- One of two equal discs that grip a toothed brake ring on a motor shaft. The ring must slip between them at 4.2 N m when springs press the stack with 1400 N; greased friction is 0.1.
- Shaft: 24.95 mm, with two flats 23 mm apart that must turn the disc.
- Brake ring: 25.2 mm bore, flat for 50 mm across, 3 mm thick.
- The lower disc lies at the mouth of a fixed 37 mm bore and may not touch it.
- Each disc may use 2 mm of the shaft's length.
- Grease, up to 3800 rpm. 6,000 a year.

Slip torque fixes the rubbing radius. Two faces at friction 0.1 need 4200 / (1400 × 0.1 × 2) = 15 mm. With a bore of 25.2 mm, an outside of 35 mm puts the middle of the face at 15 mm, and it clears the 37 mm bore by 1 mm all round.

The pressure is about 1400 N / 463 mm² = 3 MPa, which greased hard steel bears well. C45 is laser cut from 1.5 mm sheet and hardened, so that the faces and the drive edges don't wear.

The bore has two flats 23.15 mm apart, 0.15 mm over the shaft's. Each disc passes half the torque, 2.1 N m, and the edges of its flats press with roughly 220 N. Both sides are the same, so it can't be fitted upside down.

The part in FreeCAD (millimetres):

```python
"""Large thrust washer."""

import FreeCAD as App
import Part
from FreeCAD import Vector

bearing = (6805, 25, 37, 7)  # number, bore, outside, width
shaft = (19, 23, 22)  # rotor shaft: bore, across its two flats, seat of the encoder ring
thrust = (35, 1.5)  # keyed washer on each side of the star: outside, thickness

# Round bore with two flats
width = shaft[1] + 0.15
bore = Part.makeCylinder(bearing[1] / 2 + 0.1, thrust[1])
bore = bore.common(Part.makeBox(width, thrust[0], thrust[1], Vector(-width / 2, -thrust[0] / 2, 0)))

washer = Part.makeCylinder(thrust[0] / 2, thrust[1]).cut(bore)

result = washer
Part.show(result)
```
